A small hand pump returns its piston with a coil spring, and something has to carry the spring's push to the piston. The spring is 18 mm outside and 14.8 mm inside, and presses 37 N at rest and 73 N at full stroke.

Take the shoulder under the piston's head as datum. The head is 9.2 mm across. In front of the shoulder the piston is 6.7 mm for 4 mm, with a 0.5 mm fillet at the shoulder, then 6.47 mm to its end, from which the part is slipped on. The spring must stay centred, clear of the piston.

Behind the shoulder, nothing may reach back more than 2 mm, where the lever swings. In front, the pump's nose comes within 6 mm at full stroke. Greasy, sometimes damp. 50,000 a year.

A flat washer would carry the load but let the spring wander sideways. I emboss the washer instead: its raised middle is 14.5 mm across at the foot, inside the spring's 14.8 mm bore, and slopes in at 45°. The 1.6 mm wire is round and meets the slope above the foot, so the spring can shift 0.6 mm a side. Even with the seat's own 0.35 mm of play, it stays 3 mm clear of the 6.7 mm piston.

The hollow behind the raised middle drops over the 9.2 mm head, so the flange lies 1.5 mm behind the shoulder, within the 2 mm allowed, and the middle stands only 1 mm in front. The 7.4 mm hole clears the 6.7 mm piston by 0.35 mm a side, but not the fillet, which reaches 7.7 mm across at the shoulder. A sharp rear edge would ride on the fillet, 0.02 mm off the shoulder when centred and more when pushed aside. So that edge has a 0.5 mm chamfer at 45°, coined in the same stamping, which just clears the fillet even with the seat pushed fully aside. A ring 0.4 mm wide bears on the shoulder. That is about 11 mm², so 73 N presses with 6.6 MPa. The flange is 18 mm across, level with the spring's outside.

One stamping in 1 mm DC01 sheet does all this, tumbled and zinc plated.

The part in FreeCAD (millimetres):

```python
"""Spring seat. z = 0 is the flange's rear face; the piston's shoulder bears at z = 1.5, and +z points to the pump's nose."""

import FreeCAD as App
import Part
from FreeCAD import Vector

THIN = 1  # sheet thickness
SEAT = dict(outer=18, top=11.5, high=1.5, hole=7.4, chamfer=0.5)  # the chamfer clears the fillet at the piston's shoulder


def turned(*corners):
    """A round body about z from the corners (r, z) of its half section."""
    points = [Vector(r, 0, z) for r, z in corners]
    section = Part.Face(Part.makePolygon(points + points[:1]))
    return section.revolve(Vector(0, 0, 0), Vector(0, 0, 1), 360)


def embossed(outer, top, high, hole, chamfer):
    """A washer whose raised middle centres a spring; its hole is chamfered at the rear."""
    r = top / 2
    return turned(
        (hole / 2 + chamfer, high),
        (r, high),
        (r + high, 0),
        (outer / 2, 0),
        (outer / 2, THIN),
        (r + high, THIN),
        (r, high + THIN),
        (hole / 2, high + THIN),
        (hole / 2, high + chamfer),
    )


result = embossed(**SEAT)
Part.show(result)
```
